One side wall of a chiller's water tank faces the pump. The water may be at 10 °C in a room at 30 °C, so the wall must be kept from sweating. The wall is 324 mm long and 510 mm high; positions run from its lower front corner.

- Already in place when this part is fitted: pipes of 33.7 mm at (255, 73) and (175, 466), one of 21.3 mm at (228, 455), a hose stub with 13 mm barbs at (287, 475), and a switch's nut, 16 mm across flats and 5 mm high, at (65, 449). The switch's 10 mm stem stands 14 mm out from the wall there, and its cable leaves from the tip.
- The tank's end walls carry 8 mm of insulation, whose edges end level with this wall and need covering.
- The lid rests on the wall's top edge. Its rim hangs 9 mm out from the wall.
- Pipe elbows follow later, 14 mm out.
- Quantity: 600 a year.

Closed-cell foam, because damp air can't creep through it to the cold steel. It is die-cut from 8 mm sheet and glued on.

The lid's rim allows 9 mm, so 8 mm leaves 1 mm free. I estimate the foam's resistance at 0.008 / 0.036 = 0.22 m²K/W and that of the air film at 0.12. The outside then sits at 30 − 20 × 0.12 / 0.34 = 22.9 °C, which stays dry up to roughly 66 % humidity. Bare steel at 10 °C would sweat from about 29 %. This is still to be tested.

The sheet is 340 mm long, 8 mm more than the wall at each end, and so covers the edges of the end walls' insulation. It is 508 mm high: 2 mm short of the top, so that the lid rests on steel.

The pipe holes are 1 mm larger than their pipes, and the stub's 13 mm hole just passes its barbs. The nut measures 18.5 mm over its corners and gets a 20 mm hole.

That hole alone would leave the nut and a ring of the wall bare, and they would sweat from about 29 % humidity. So the die also cuts a 40 mm disc from the same sheet, with a 10 mm hole for the switch's stem. It is threaded on over the cable, as the nut was, and glued over the nut's hole, which it laps by 10 mm all round. It stands 16 mm out from the wall, but ends 41 mm below the top edge, clear of the lid's rim. The stem's tip lies 2 mm inside the disc; foam tape wound round the cable fills the hole there and covers the tip.

Damp air could reach the cold steel through the 0.5 mm gaps round the pipes and the stub, so these get a bead of sealant before the elbows go on.

The model, in OpenSCAD:

```openscad
// Near foam.

$fn = 96;

PIPE_D = 33.7;  // 1 inch and 1/2 inch pipe, ISO 1127
SMALL_D = 21.3;
TANK_Y = [-420, -96];
TANK_Z = [120, 630];
FOAM_T = 8;
TANK_L = TANK_Y[1] - TANK_Y[0];
TANK_H = TANK_Z[1] - TANK_Z[0];
PUMP_Z = 193;  // its axis

// y and z on the pump's side
SUCTION_Y = -165;
RETURN_AT = [-245, 586];
OVERFLOW_AT = [-192, 575];
BYPASS_AT = [-133, 595];
FLOAT_AT = [-355, 569];

STUB_D = 12;
FLOAT_HOLE = 20;
DISC_D = 40;  // covers the float switch's nut
STEM_D = 10;
play = 1;
eps = 0.1;

// A hole through the foam, along x
module drill(point, d) {
    translate([-FOAM_T - eps, point[0] - TANK_Y[0], point[1] - TANK_Z[0]])
        rotate([0, 90, 0])
            cylinder(d = d, h = FOAM_T + 2 * eps);
}

// Every opening through the foam
module tank_holes() {
    drill([SUCTION_Y, PUMP_Z], PIPE_D + play);
    drill(RETURN_AT, PIPE_D + play);
    drill(OVERFLOW_AT, SMALL_D + play);
    drill(BYPASS_AT, STUB_D + play);
    drill(FLOAT_AT, FLOAT_HOLE);
}

// The disc, from the same sheet, as it is glued over the nut's hole
translate([-2 * FOAM_T, FLOAT_AT[0] - TANK_Y[0], FLOAT_AT[1] - TANK_Z[0]])
    rotate([0, 90, 0])
        difference() {
            cylinder(d = DISC_D, h = FOAM_T);
            translate([0, 0, -eps])
                cylinder(d = STEM_D, h = FOAM_T + 2 * eps);
        }

difference() {
    translate([-FOAM_T, -FOAM_T, 0])
        cube([FOAM_T, TANK_L + 2 * FOAM_T, TANK_H - 2]);
    tank_holes();
}
```
